- Reaches from a socket behind the wearer's shoulder to a point above and in front of it, where a hand strap hangs.
- Datum: centre of the boom's lower end, z up, y forward.
- Lower end: turns in a plain bush with a 25 mm bore, which surrounds it up to z = 28.5.
- A foot plug enters from below, 20 mm deep. Its 21.47 mm land must sit true to the bush's axis, as it carries locking teeth. A 4 mm cross pin goes through at z = 12.
- Upper end: centre at y = 134, z = 166, pointing forward and 9 degrees above level. A strap eye with a 20.7 mm spigot, 20 mm long, is bonded in, with a 4 mm cross pin 12 mm from the end.
- Load: 147 N, 23 mm beyond the upper end, pulling anywhere from down to well forward, and to either side, which twists the boom about its foot with up to 21 N m.
- Outdoor use; mass counts. 1,000 a year.

A tube suits a load whose direction swings. 6061 tube, 25 x 2 mm, is a stock size that fits the bush, and its 21 mm bore takes the eye's spigot with room for epoxy.

Two bends of 56 and 25 degrees, both at 50 mm radius, reach the upper point. They leave 70 mm straight at the foot and 31 mm at the tip, so neither fitting meets a curve. The tube is bent soft and used as T6.

The strap's pull passes up to 211 mm from the bush's mouth: 147 x 0.211 = 31 N m. On a section modulus of 749 mm³ that is 41 MPa, far below yield. A sideways pull twists the foot with up to 21 N m: on the bored end's torsional modulus of 1346 mm³ that is 16 MPa in shear, far below yield too.

The foot is sized to 24.9 mm over 30 mm, which leaves room for anodising. In the same set-up its end is faced and bored to 21.5 mm, 21 mm deep, so the plug sits true to the journal. Both pin holes run across the boom's plane, on the neutral line for bending in that plane.

CAD program (build123d, mm):

```python
"""Boom."""

import math
from collections import namedtuple
from build123d import *

SPINE_T, SPINE_Y = 10, 2.5  # its thickness, and where its middle lies at the foot
SPINE_FOOT = 600  # height from which the flat is measured
SPINE_CURVE = [(0, (0, SPINE_Y, 781)), (320, (0, -14, 930)), (300, (0, 19.6, 1250))]  # hollow in the loins, round over the shoulder blades
HEAD_AT = 372  # length along the spine plate at which the frame of its flat head lies
SOCKET_X, SOCKET_AT, SOCKET_LEAN = 89, 187, 3  # on the head of the plate
BARREL_H = 36
SOCKET_BACK = 24
BUSH_L = 30
JOURNAL_D = 24.9
LEDGE = BARREL_H - BUSH_L
SPLAY = 28
TUBE_D, TUBE_WALL, BEND_R = 25, 2, 50
BOOM_CORNER, BOOM_LEGS, BOOM_BENDS = 104, (112, 42), (56, 25)
SEAT_D, SEAT_L, SEAT_LEAD = 21.5, 21, 0.3  # H7, for the foot plug: it is bored, and the tube's end faced, in the journal's set-up
COLLAR_T = 1.5
PIN_D = 4
PIN_AT = 12
Rib = namedtuple("Rib", "at way up ahead run")  # a straight line across a band: its middle, its direction, the face normal, the heading, the length so far
Zone = namedtuple("Zone", "ribs angle radius")  # a flat (angle 0) or one bend, positive toward the face normal


def square_to(v, d):
    v = Vector(v)
    return (v - d * v.dot(d)).normalized()


def course(start, up, *legs, pitch=1000):
    """The middle surface of a band. A leg is (radius of the bend into it, its end[, the slant of that bend or the leg's face normal])."""
    points = [Vector(start), *(Vector(leg[1]) for leg in legs)]
    heads = [(b - a).normalized() for a, b in zip(points, points[1:])]
    up = square_to(up, heads[0])
    last, zones = Rib(points[0], up.cross(heads[0]), up, heads[0], 0), []

    def flat_to(end, way):
        length = (end - last.at).dot(last.ahead)
        if length < -0.01:
            raise ValueError(f"no room for the bend at {end}")
        if length > 0.01:
            steps, (a, b) = math.ceil(length / pitch), (w / w.dot(last.up.cross(last.ahead)) for w in (last.way, way))
            zones.append(Zone([Rib(last.at + (end - last.at) * f, (a + (b - a) * f).normalized(), last.up, last.ahead, last.run + length * f) for f in (k / steps for k in range(steps + 1))], 0, 0))
        return last.run + length

    for corner, before, after, (radius, _, *face) in zip(points[1:], heads, heads[1:], legs[1:]):
        up, slant, left = last.up, face[0] if face else 0, last.up.cross(before)
        way = (up.cross(square_to(slant, after)) if isinstance(slant, Vector) else left + before * math.tan(math.radians(slant))).normalized()
        way *= math.copysign(1, way.dot(left))
        into, out = way.cross(up), square_to(after, way)
        angle = math.atan2(out.dot(up), out.dot(into))
        lead, arc, bow = radius * math.tan(abs(angle) / 2), radius * abs(angle), math.copysign(radius, angle)
        drift_in, drift_out = before.dot(way) / before.dot(into), after.dot(way) / after.dot(out)
        entry, shift = corner - (into + way * drift_in) * lead, (drift_in + drift_out) * lead
        run, ribs, steps = flat_to(entry, way), [], max(6, math.ceil(abs(angle) / 0.2), math.ceil(arc / pitch))
        for f in (k / steps for k in range(steps + 1)):
            c, s = math.cos(angle * f), math.sin(angle * f)
            aside = shift * f * f * (3 - 2 * f) + arc * f * (1 - f) * (drift_in * (1 - f) - drift_out * f)
            drift = 6 * shift / arc * f * (1 - f) + drift_in * (1 - f) * (1 - 3 * f) + drift_out * f * (3 * f - 2)
            ribs.append(Rib(entry + (into * s + up * (1 - c)) * bow + way * aside, way, up * c - into * s, (into * c + up * s + way * drift).normalized(), run + math.hypot(arc, shift) * f))
        zones.append(Zone(ribs, math.degrees(angle), radius))
        last = ribs[-1]
    flat_to(points[-1], last.up.cross(last.ahead))
    return zones


def rib_at(path, run):
    ribs = [rib for zone in path for rib in zone.ribs]
    a, b = next((a, b) for a, b in zip(ribs, ribs[1:]) if a.run < b.run >= run - 1e-6)
    f = (run - a.run) / (b.run - a.run)
    return Rib(a.at + (b.at - a.at) * f, *((u + (v - u) * f).normalized() for u, v in zip(a[1:4], b[1:4])), run)


def frame_of(rib):
    """y along the band, z out of its face."""
    return Location(Plane(rib.at, rib.ahead.cross(rib.up), rib.up))


REAR = Vector(0, -1, 0)
SPINE = course((0, SPINE_Y, SPINE_FOOT), REAR, *SPINE_CURVE, pitch=12)
HEAD = frame_of(rib_at(SPINE, HEAD_AT)) * Pos(0, 0, SPINE_T / 2)
EAR = Pos(SOCKET_X, SOCKET_AT) * Rot(0, 0, -SOCKET_LEAN)  # a socket's footprint on the head
SOCKET = HEAD * EAR * Pos(0, 0, SOCKET_BACK) * Rot(-90, 0, 0)
BOOM = SOCKET * Rot(0, 0, -SPLAY)
TUBE_FOOT = LEDGE + COLLAR_T
BOOM_LINE = [Vector(0, 0, 0), Vector(0, 0, BOOM_CORNER - TUBE_FOOT)]
for count, leg in enumerate(BOOM_LEGS):
    BOOM_LINE.append(BOOM_LINE[-1] + Vector(0, 0, leg).rotate(Axis.X, -sum(BOOM_BENDS[:count + 1])))
TUBE = BOOM * Pos(0, 0, TUBE_FOOT)
TIP = TUBE * Pos(BOOM_LINE[-1]) * Rot(90 - sum(BOOM_BENDS), 0, 0)  # y along the tube's end

with BuildPart() as boom:
    with BuildLine() as line:
        FilletPolyline(*BOOM_LINE, radius=BEND_R)
    with BuildSketch():
        Circle(TUBE_D / 2)
        Circle(TUBE_D / 2 - TUBE_WALL, mode=Mode.SUBTRACT)
    sweep(path=line.wire())
    with BuildSketch(Plane.XZ):  # the journal and the plug's seat, each with its lead-in
        journal, seat = JOURNAL_D / 2, SEAT_D / 2
        Polygon((journal - SEAT_LEAD, 0), (TUBE_D, 0), (TUBE_D, BUSH_L), (journal, BUSH_L), (journal, SEAT_LEAD), align=None)
        Polygon((0, 0), (seat + SEAT_LEAD, 0), (seat, SEAT_LEAD), (seat, SEAT_L), (0, SEAT_L), align=None)
    revolve(axis=Axis.Z, mode=Mode.SUBTRACT)
    with Locations(Pos(0, 0, PIN_AT) * Rot(0, 90, 0), TUBE.inverse() * TIP * Pos(0, -PIN_AT, 0) * Rot(0, 90, 0)):  # on the neutral line of the bending
        Cylinder(PIN_D / 2, 2 * TUBE_D, mode=Mode.SUBTRACT)

result = boom.part
```
